On a bench mill, this part joins four guide blocks and a ball nut's housing to the carriage in front of them. Datum: the blocks' front faces, x and z from the middle between the blocks.

- Blocks: centred at x ±32, z ±50, with M4 threads 5 mm deep on 26 x 26 mm.
- Nut housing, behind: M4 threads at x 3.5 and 23.5, z ±17.
- Carriage: a flat plate 128 mm wide, with M5 screws at x ±47, z ±20 and ±50, and 4 mm pin holes at x ±36, z 0. It extends far above, and must pass in front of a fixed cover whose edge is 12 mm ahead of the datum at z 70.
- A shelf lies at z -70.
- A sensor's steel target, behind: M3 at x -18, z ±6. A cable clip on the right edge: M4 at z 55, 8 mm ahead of the datum.
- Loads: 400 N at the cutter, 180 mm below centre; 1,300 N of screw thrust.
- 200 a year.

The cover sets the thickness. Its edge lies 12 mm ahead of the blocks, so a 13 mm plate lets the carriage pass with 1 mm clear. In height the plate runs from z -69 to 68, between shelf and cover, and it is as wide as the carriage.

Twenty M4 screws enter from the front: sixteen for the blocks and four for the nut housing. Their heads lie in counterbores 5.2 mm deep, because the carriage must sit flat over them. That leaves 7.8 mm under each head, and M4 x 12 screws reach 4.2 mm into the blocks' 5 mm threads.

Eight M5 threads hold the carriage. Two pressed pins, 72 mm apart, keep it square and let it come off and return to the same place.

Aluminium 6061 keeps the moving mass low, and 13 mm of it backs the blocks solidly against the cutter's tilting load. It is milled from plate, and the clip's thread in the edge follows in a jig.

The model, in build123d:

```python
"""Adapter plate. Lies on the X blocks, under the top cover, and carries the carriage.

Here z = 0 is the front face, against the carriage, and +z points forward. The brief's datum, the blocks' front faces,
is at z = -13, and the brief's z is y here."""

from typing import NamedTuple
from build123d import *

RIGHT = (1, 0, 0)
LEFT = (-1, 0, 0)
FRONT = (0, -1, 0)
UP = (0, 0, 1)
DOWN = (0, 0, -1)
PITCH = {3: 0.5, 4: 0.7, 5: 0.8, 6: 1.0, 8: 1.25}
CLEARANCE = {3: 3.4, 4: 4.5, 5: 5.5, 6: 6.6, 8: 9.0}
COUNTERBORE = {4: 8.0, 5: 9.5, 6: 11.0, 8: 14.0}
SUNK_HEAD = 2.24  # ISO 10642 head, in diameters
DOWEL_D = 4
DOWEL_SEAT = 6
PRESS = -0.02
DOWEL_SLOT = 3
BLOCK_H = 28
BLOCK_HOLES = 26
HOUSING_L = 36
HOUSING_PITCH = (34, 20)
GANTRY_Y = 129
X_Z, X_RAIL_PITCH, X_BLOCK_X = 290, 100, 32
X_NUT_X = -4.5
CARRIAGE_X, CARRIAGE_W, CARRIAGE_T, ADAPTER_T = 4.5, 128, 12, 13
CARRIAGE_Y = GANTRY_Y - BLOCK_H - ADAPTER_T - CARRIAGE_T
CARRIAGE_BOTTOM = -69
ADAPTER_TOP = 68
ADAPTER_SEAT, ADAPTER_ROWS, ADAPTER_DOWELS = 5.2, (-50, -20, 20, 50), 72
TARGET_X = -18
TARGET_PITCH = 12
Z_RAIL_X = 47
REAR_PLUGS, FRONT_PLUGS = 31, -37
BOARD_PLUGS = {  # where each socket stands, and its cable's diameter
    "Y servo": (REAR_PLUGS, -25.5, 4), "tool setter": (REAR_PLUGS, -14, 3), "control": (REAR_PLUGS, -7, 5), "steps": (REAR_PLUGS, 0, 5),
    "Z sensor": (REAR_PLUGS, 7, 3), "X sensor": (REAR_PLUGS, 14, 3), "X servo": (REAR_PLUGS, 25.5, 4),
    "Y sensor": (FRONT_PLUGS, -12, 3), "speed panel": (FRONT_PLUGS, -4, 3), "start": (FRONT_PLUGS, 4, 3), "stop": (FRONT_PLUGS, 12, 3)}
CABLE_D = {"X power": 6, "Y power": 6, "stepper": 4, "encoder": 4, "spindle": 5.5, "spindle lead": 5, "air": 4, "coolant": 4, "earth": 3,
           **{name: plug[2] for name, plug in BOARD_PLUGS.items()}}
CLIP_T = 1.2
CLIP_REACH = 8
CLIP_THREAD = 6.1


def frame(origin, x, z):
    return Location(Plane(origin, x_dir=x, z_dir=z))


def both(half, middle=0):
    return (middle - half, middle + half)


def spots(xs, ys, zs):
    """Every combination of the given coordinates."""
    many = lambda v: v if isinstance(v, (tuple, list)) else (v,)
    return [(x, y, z) for x in many(xs) for y in many(ys) for z in many(zs)]


def block_holes(half):
    """Where the screws of two guide blocks lie, along or across their rails."""
    return [v for middle in both(half) for v in both(BLOCK_HOLES / 2, middle)]


class Holes(NamedTuple):
    """Like holes for screws or pins of one size. depth is the hole's, or the thread's; a blind one is drilled further by its run-out."""
    kind: str
    size: int
    mouths: list
    way: tuple
    depth: float
    seat: float = 0
    runout: float = 0
    fine: float = 0
    fit: float = 0
    along: tuple = ()

    @property
    def pitch(self):
        return self.fine or PITCH[self.size]

    @property
    def drill(self):
        return {"tapped": round(self.size - self.pitch + 0.01, 1), "reamed": self.size - 0.1}.get(self.kind, CLEARANCE[self.size])

    def places(self, sunk=0):
        return [Location(Plane(Vector(at) + Vector(self.way) * sunk, z_dir=-Vector(self.way))) for at in self.mouths]

    def seats(self, *copies):
        """Where the screws' heads bear, on each copy of the piece."""
        return [copy * place for copy in copies for place in self.places(self.seat)]


def bored(size, mouths, depth, seat, way=DOWN):
    return Holes("counterbored", size, mouths, way, depth, seat)


def sunk(size, mouths, depth, way=DOWN):
    return Holes("countersunk", size, mouths, way, depth)


def tapped(size, mouths, depth, way=DOWN, fine=0):
    return Holes("tapped", size, mouths, way, depth, fine=fine)


def blind(size, mouths, depth, way=DOWN):
    return Holes("tapped", size, mouths, way, depth, runout=round(1.7 * PITCH[size], 1))


def reamed(mouths, depth, fit, way=DOWN, runout=1):
    return Holes("reamed", DOWEL_D, mouths, way, depth, depth, runout, fit=fit)


def drill(table):
    """Cuts a piece's holes."""
    for holes in table.values():
        if holes.kind == "slotted":
            with BuildSketch(*[Plane(at, x_dir=holes.along, z_dir=holes.way) for at in holes.mouths]) as slots:
                SlotCenterToCenter(DOWEL_SLOT, holes.size + holes.fit)
            extrude(slots.sketch, holes.depth, dir=holes.way, mode=Mode.SUBTRACT)
            continue
        with Locations(*holes.places()):
            if holes.kind == "counterbored":
                CounterBoreHole(holes.drill / 2, COUNTERBORE[holes.size] / 2, holes.seat, holes.depth)
            elif holes.kind == "countersunk":
                CounterSinkHole(holes.drill / 2, SUNK_HEAD * holes.size / 2, holes.depth, 90)
            elif holes.kind == "reamed":
                CounterSinkHole((holes.size + holes.fit) / 2, holes.size / 2 + 0.3, holes.depth, 90)
            else:
                Hole((holes.size if holes.kind == "tapped" else holes.drill) / 2, holes.depth)
            if holes.runout:
                Hole(holes.drill / 2, holes.depth + holes.runout)


def outline(corners):
    """A face through corners (x, y) or (x, y, radius)."""
    with BuildSketch() as flat:
        with BuildLine():
            Polyline(*[c[:2] for c in corners], close=True)
        make_face()
        for x, y, radius in (c for c in corners if len(c) > 2):
            fillet(flat.vertices().sort_by_distance((x, y, 0))[0], radius)
    face = flat.sketch.face()
    return face if face.normal_at().Z > 0 else -face


def rectangle(x0, x1, y0, y1, *radius):
    return [(x0, y0, *radius), (x1, y0, *radius), (x1, y1, *radius), (x0, y1, *radius)]


class Clip(NamedTuple):
    """A P-clip round a taped bundle: its bore, its screw, the way from there to the bundle, the normal of the face, and the cables round
    the bundle's rim; any other cable runs in the middle."""
    bore: int
    screw: tuple
    toward: tuple
    normal: tuple
    rim: tuple = ()

    @property
    def place(self):
        return frame(self.screw, self.toward, self.normal)

    def hole(self, piece):
        return tuple(round(v, 3) for v in (piece.inverse() * Pos(self.screw)).position)

    def lane(self, name=""):
        at = Vector(CLIP_REACH + self.bore / 2, 0, CLIP_T + self.bore / 2)
        if name in self.rim:
            sizes = [CABLE_D[other] for other in self.rim]
            turn = 360 * (sum(sizes[:self.rim.index(name)]) + CABLE_D[name] / 2) / sum(sizes)
            at += Vector((self.bore - CABLE_D[name]) / 2, 0).rotate(Axis.Y, -turn)
        return (self.place * Pos(at)).position

    def through(self, name, way, before=12, after=12):
        """The corners of a cable before and behind the clip."""
        return [tuple(self.lane(name) + Vector(way) * along) for along in (-before, after)]


CARRIAGE = frame((CARRIAGE_X, CARRIAGE_Y, X_Z), RIGHT, FRONT)
ADAPTER = CARRIAGE * Pos(0, 0, -CARRIAGE_T)
CARRIAGE_CLIP = Clip(10, (CARRIAGE_X + CARRIAGE_W / 2, CARRIAGE_Y + CARRIAGE_T + 5, 345), FRONT, RIGHT, ("coolant", "spindle", "air"))
HOUSING_ROWS = both(HOUSING_PITCH[1] / 2, HOUSING_L / 2)
ADAPTER_OUTLINE = rectangle(*both(CARRIAGE_W / 2), CARRIAGE_BOTTOM, ADAPTER_TOP)
ADAPTER_HOLES = {
    "blocks": bored(4, spots(block_holes(X_BLOCK_X), block_holes(X_RAIL_PITCH / 2), 0), ADAPTER_T, ADAPTER_SEAT),
    "nut": bored(4, spots([X_NUT_X + x for x in HOUSING_ROWS], both(HOUSING_PITCH[0] / 2), 0), ADAPTER_T, ADAPTER_SEAT),
    "carriage": tapped(5, spots(both(Z_RAIL_X), ADAPTER_ROWS, 0), ADAPTER_T),
    "dowels": reamed(spots(both(ADAPTER_DOWELS / 2), 0, 0), DOWEL_SEAT, PRESS),
    "target": blind(3, spots(TARGET_X, both(TARGET_PITCH / 2), -ADAPTER_T), 6, UP),
    "clip": blind(4, [CARRIAGE_CLIP.hole(ADAPTER)], CLIP_THREAD, LEFT)}

with BuildPart() as plate:
    extrude(outline(ADAPTER_OUTLINE), -ADAPTER_T)
    drill(ADAPTER_HOLES)

result = plate.part
```
